- This plate closes the front of a permanent-magnet rotor and, with a second plate at the rear, carries it on the shaft.
- Datum: shaft axis and the face against the pole sheets.
- Shaft: seat 27 mm s5, 6 mm long, ending at a shoulder in front. It enters from the plate's front face. A 4 mm key stands 1.5 mm above the seat.
- Eight 5 h9 rods at radius 32, every 45°; the key lies midway between two of them. Their heads are riveted on the front face.
- Magnets behind the plate reach radius 38.8 at their corners and must be held in, without a magnetic path from pole to pole.
- The rotor passes through an 83 mm bore.
- The two plates share 53 N m at peak; 2000 rpm.
- The rotor is balanced by taking metal from the plates, about 30 g mm at a spot.
- 20,000 a year.

A magnetic plate would short-circuit neighbouring poles, so this one is 304. It is blanked from sheet, and its bore and rod holes are then cut in one set-up so that the poles run true to the shaft.

At 80 mm across, it covers the magnets' corners by 1.2 mm and clears the 83 mm bore by 1.5 mm all round. With 6 mm of thickness and the loosest fit, 0.022 mm, the bore pressure is about 72 MPa. That holds roughly 50 N m cold on this plate alone at a friction of 0.12. Heat loosens stainless on steel, so the second plate and retaining compound carry the margin. A 0.5 mm chamfer on the front face leads the bore onto its seat.

The keyway sets the poles' angle. It is broached 4.04 mm wide and 1.8 mm deep, which leaves 0.3 mm over the key. Balance holes of 6 mm, 3.5 mm deep at radius 34, go into the front face between the rods.

The part in CadQuery (millimetres):

```python
"""End plate.

z runs toward the rear from the plate's front face; the datum face, against the pole sheets, is at z = 6.
"""

import math
import cadquery as cq

POLES = 8
ROD_D = 5
ROD_R = 32
PLATE_D, PLATE_T, PLATE_LEAD = 80, 6, 0.5
PLATE_BORE = 27
BALANCE_D, BALANCE_DEPTH, BALANCE_R = 6, 3.5, 34  # balanced to G2.5 in both plates; each hole takes 30 g mm, and their places differ from rotor to rotor
FEATHER_W = 4
FEATHER_HUB = 1.8
FEATHER_PLAY = 0.04
FEATHER_ANGLE = 90


def polar(r, angle):
    return r * math.cos(math.radians(angle)), r * math.sin(math.radians(angle))


def circle_of(r, first, count):
    return [polar(r, first + 360 * k / count) for k in range(count)]


def rise(length, angle):
    return length * math.tan(math.radians(angle))


def drilling(d, depth):
    """A blind hole up from z = 0; it ends in the drill's point."""
    return (
        cq.Workplane("XZ")
        .polyline([(0, 0), (d / 2, 0), (d / 2, depth), (0, depth + rise(d / 2, 20))])
        .close()
        .revolve(360, (0, 0), (0, 1))
    )


def keyway(bore):
    """A hub's way for the parallel key."""
    return (
        cq.Workplane("XY")
        .box(bore / 2 + FEATHER_HUB, FEATHER_W + FEATHER_PLAY, PLATE_T, centered=(False, True, False))
        .rotate((0, 0, 0), (0, 0, 1), FEATHER_ANGLE)
    )


RODS = circle_of(ROD_R, 180 / POLES, POLES)
BALANCE_SPOTS = circle_of(BALANCE_R, 0, POLES)
FRONT_BALANCE = BALANCE_SPOTS[5:7]


def plate_disc(bore):
    """Non-magnetic; its bore and rod holes are cut in one set-up."""
    return (
        cq.Workplane("XY")
        .circle(PLATE_D / 2)
        .circle(bore / 2)
        .extrude(PLATE_T)
        .faces("<Z")
        .edges(cq.selectors.RadiusNthSelector(0))
        .chamfer(PLATE_LEAD)
        .copyWorkplane(cq.Workplane("XY"))
        .pushPoints(RODS)
        .circle(ROD_D / 2)
        .cutBlind(PLATE_T)
    )


plate = plate_disc(PLATE_BORE).cut(keyway(PLATE_BORE))
for x, y in FRONT_BALANCE:
    plate = plate.cut(drilling(BALANCE_D, BALANCE_DEPTH).translate((x, y, 0)))

result = plate
```
